- Job: the skirt of a suction pool cleaner. It spreads the suction over floor or wall, yet must cross drains and let the head above it turn.
- Datum: the floor, and the foot's vertical axis.
- It runs in a groove of the soft foot: floor of the groove 86 mm diameter, from 4.5 to 8.7 mm up. The sole below is 97 mm across, the neck above 97.6 mm.
- Water must reach slots in the sole, 5 mm high, from underneath.
- Room: nothing above 9.5 mm within 63 mm radius; 19 mm high from there to 70 mm radius; 44 mm high further out; 450 mm across in all.
- Load: about 3.7 kPa of suction and 80 N of grip in normal flow, over three times that at full flow.
- The owner fits and changes it by hand.
- Chlorinated water, sun, rough concrete.
- 60,000 a year.

It must stretch over a 97 mm sole and still bend over a drain, so I mould it in TPU of 80 Shore A. The bore is 87.4 mm: an 11 per cent stretch to fit, then 0.7 mm of play all round. The 3.2 mm rim has 1 mm of play in the groove's height, so the head turns freely.

The rim's underside stands 5 mm up to keep the sole's slots open. From 53.5 mm radius the underside ramps down, and from 120 mm it lies flat on the floor.

At the edge, 18 long fins reach 200 mm radius and 28 mm height, with 18 shorter ones between. The sheet is cut back between them to about 160 mm radius, so each fin bends alone. They are 3.6 mm thick at the foot with 2.2 degrees of draft to leave the mould.

Sixty holes of 4, 5 and 10 mm bleed the suction. On a smooth floor the outer ones close, so the bleed is weakest there.

The model, in build123d:

```python
"""Finned disc."""

import math
from build123d import *

SHEET, DISC_BORE_R, DISC_RIM_Z = 3.2, 43.7, 5  # thickness and bore
RING_R, RAMP_R, RAMP_Z, FLAT_R = 62, 82, 1.5, 120
FIN_PAIRS, FIN_T, FIN_DRAFT = 18, 3.6, 2.2
LONG_FIN = dict(root=152, heel=177, tip=(196, 24), tip_r=4)
SHORT_FIN = dict(root=154, heel=181, tip=(183, 13), tip_r=7.5)
VALLEY_R, SCALLOP_ROUND, SCALLOP_POINT = 155, 5, 5.5
SECTORS = 6
DISC_HOLES = [(74, 0, 10), (88, 0, 4), (100, 10, 5), (100, -10, 5), (120, 4.5, 5), (120, -4.5, 5), (140, 0, 5),
              (83, 30, 5), (107, 30, 5), (131, 30, 5)]  # radius, angle, diameter
SOLE_R = 48.5


def slope(degrees):
    return math.tan(math.radians(degrees))


def outline(points, plane=Plane.XY, round_by=0):
    with BuildSketch(plane) as sketch:
        with BuildLine():
            Polyline(*points, close=True)
        make_face()
        if round_by:
            fillet(sketch.vertices(), round_by)
    return sketch.sketch


def lathe(points, origin=0):
    """A half section from (radius, height) points, for a piece whose origin lies at that height; a third number rounds that corner."""
    with BuildSketch(Plane.XZ) as section:
        add(outline([(r, z - origin) for r, z, *_ in points]))
        for r, z, radius in (point for point in points if len(point) == 3):
            fillet(section.vertices().sort_by_distance((r, z - origin, 0))[0], radius)
    return section.sketch


def fin_wedge():
    """The drafted slab from which each fin is cut."""
    top = LONG_FIN["tip"][1] + LONG_FIN["tip_r"] + 1
    thin = FIN_T / 2 - top * slope(FIN_DRAFT)
    with BuildPart() as wedge:
        extrude(outline([(-FIN_T / 2, 0), (FIN_T / 2, 0), (thin, top), (-thin, top)], Plane.YZ), 210, dir=(1, 0, 0))
    return wedge.part


def disc_fin(root, heel, tip, tip_r):
    def touch(point, side):
        reach = Vector(point) - Vector(tip)
        return Vector(tip) + reach.normalized().rotate(Axis.Z, side * math.degrees(math.acos(tip_r / reach.length))) * tip_r

    start, end = (root, SHEET - 1), (heel - 1.5, 0.5)
    with BuildPart() as fin:
        with BuildSketch(Plane.XZ):
            with BuildLine():
                Polyline(touch(start, -1), start, (root, end[1]), end, touch(end, 1))
                ThreePointArc(touch(end, 1), (tip[0] + tip_r, tip[1]), touch(start, -1))
            make_face()
        extrude(amount=FIN_T, both=True)
        add(fin_wedge(), mode=Mode.INTERSECT)
    return fin.part


step = 90 / FIN_PAIRS
radii = [SHORT_FIN["heel"] + SCALLOP_POINT, VALLEY_R, LONG_FIN["heel"] + SCALLOP_POINT, VALLEY_R] * FIN_PAIRS
edge = [Vector(r, 0).rotate(Axis.Z, k * step) for k, r in enumerate(radii)]
rim_top, beyond = DISC_RIM_Z + SHEET, max(radii) + 5
with BuildPart() as disc:
    revolve(lathe([(DISC_BORE_R, DISC_RIM_Z + 0.5), (DISC_BORE_R + 0.5, DISC_RIM_Z), (SOLE_R + 5, DISC_RIM_Z), (RAMP_R, RAMP_Z), (FLAT_R, 0), (beyond, 0),
                   (beyond, SHEET), (FLAT_R, SHEET), (RAMP_R, RAMP_Z + SHEET), (RING_R + 0.8, rim_top - 1.2), (RING_R, rim_top),
                   (DISC_BORE_R + 0.5, rim_top), (DISC_BORE_R, rim_top - 0.5)]), Axis.Z)
    extrude(outline(edge, Plane.XY.offset(-1), SCALLOP_ROUND), rim_top + 2, dir=(0, 0, 1), mode=Mode.INTERSECT)
    with PolarLocations(0, FIN_PAIRS):
        add(disc_fin(**SHORT_FIN))
    with PolarLocations(0, FIN_PAIRS, 2 * step):
        add(disc_fin(**LONG_FIN))
    with BuildSketch():
        for radius, angle, diameter in DISC_HOLES:
            with PolarLocations(radius, SECTORS, angle):
                Circle(diameter / 2)
    extrude(amount=rim_top, mode=Mode.SUBTRACT)

result = disc.part
```
